The first gear of a toy coach's flywheel drive sits on the driven axle and speeds up a small pinion 4.8 times. One goes in each coach, 100,000 a year.

Distances are from the coach's centre plane.
- The pinion is brass: 10 teeth, module 0.5, 20 degrees, profile shift +0.35. It lies from 5.8 to 12.8 mm, at 14.5 mm centres. Its flanks stand about 560 MPa.
- A larger wheel on the pinion's shaft has its face at 5.8 mm. Between them, the two shafts can close the gap by 0.8 mm.
- The axle is 3 mm wire with a knurled seat of 3.2 mm, ending at a collar at 11.8 mm. The gear comes on over the plain wire.
- A round housing of 13.3 mm inside radius is centred on the axle at 9.55 mm.
- Peak torque is 0.5 N m, when the tyres skid. It runs oiled, in both directions.

Ratio and centres settle the teeth: 48, with a shift of -0.35 to match the pinion. The tip diameter is 24.65 mm, which clears the housing by about 0.8 mm at the gear's corners. I take 0.05 mm off the tooth thickness for backlash.

The torque settles the width. At the 12 mm pitch radius it gives 42 N, and I estimate about 530 MPa on the flanks with a 4.5 mm face. At 4 mm it would reach the brass's limit. The 4.5 mm face also leaves 1.5 mm to the larger wheel, so the shafts' play cannot bring them together.

Teeth this fine cannot be blanked through 4.5 mm of strip, and cutting them one gear at a time is slow at this volume. I press and sinter the gear in steel. It has one outline at one level, without a hub, which suits the die. The 3.1 mm bore slips over the wire and presses onto the knurl.

The part in CadQuery (millimetres):

```python
"""Axle gear. Wide enough for the torque at which the tyres skid under a full hand.
z = 0 is the face towards the larger wheel, 7.3 mm from the coach's centre plane."""

from math import acos, cos, pi, radians, sin, tan
import cadquery as cq

MODULE = 0.5
GEAR_TEETH = 48
SHIFT = 0.35
BACKLASH = 0.05
AXLE_GEAR_W = 4.5
AXLE_GEAR_BORE = 3.1


def toothed(teeth, shift, backlash=0):
    """Involute outline of 20 degrees, with a tooth on +x."""
    pitch, press = MODULE * teeth / 2, radians(20)
    base, root, tip = pitch * cos(press), pitch + MODULE * (shift - 1.25), pitch + MODULE * (shift + 1)
    middle = (base + tip) / 2

    def flank(r, side, k):
        slope = acos(min(base / r, 1))
        half = (pi / 2 + 2 * shift * tan(press) - backlash / MODULE) / teeth + tan(press) - press - tan(slope) + slope
        angle = 2 * pi * k / teeth + side * half
        return r * cos(angle), r * sin(angle)

    profile = cq.Workplane("XY").moveTo(*flank(root, 1, -1))
    for k in range(teeth):
        profile = (
            profile.lineTo(*flank(root, -1, k))
            .lineTo(*flank(base, -1, k))
            .threePointArc(flank(middle, -1, k), flank(tip, -1, k))
            .lineTo(*flank(tip, 1, k))
            .threePointArc(flank(middle, 1, k), flank(base, 1, k))
            .lineTo(*flank(root, 1, k))
        )
    return profile.close()


outline = toothed(GEAR_TEETH, -SHIFT, BACKLASH)
width = AXLE_GEAR_W
bore = AXLE_GEAR_BORE

gear = outline.extrude(width).faces(">Z").workplane(origin=(0, 0, 0)).hole(bore)

result = gear
```
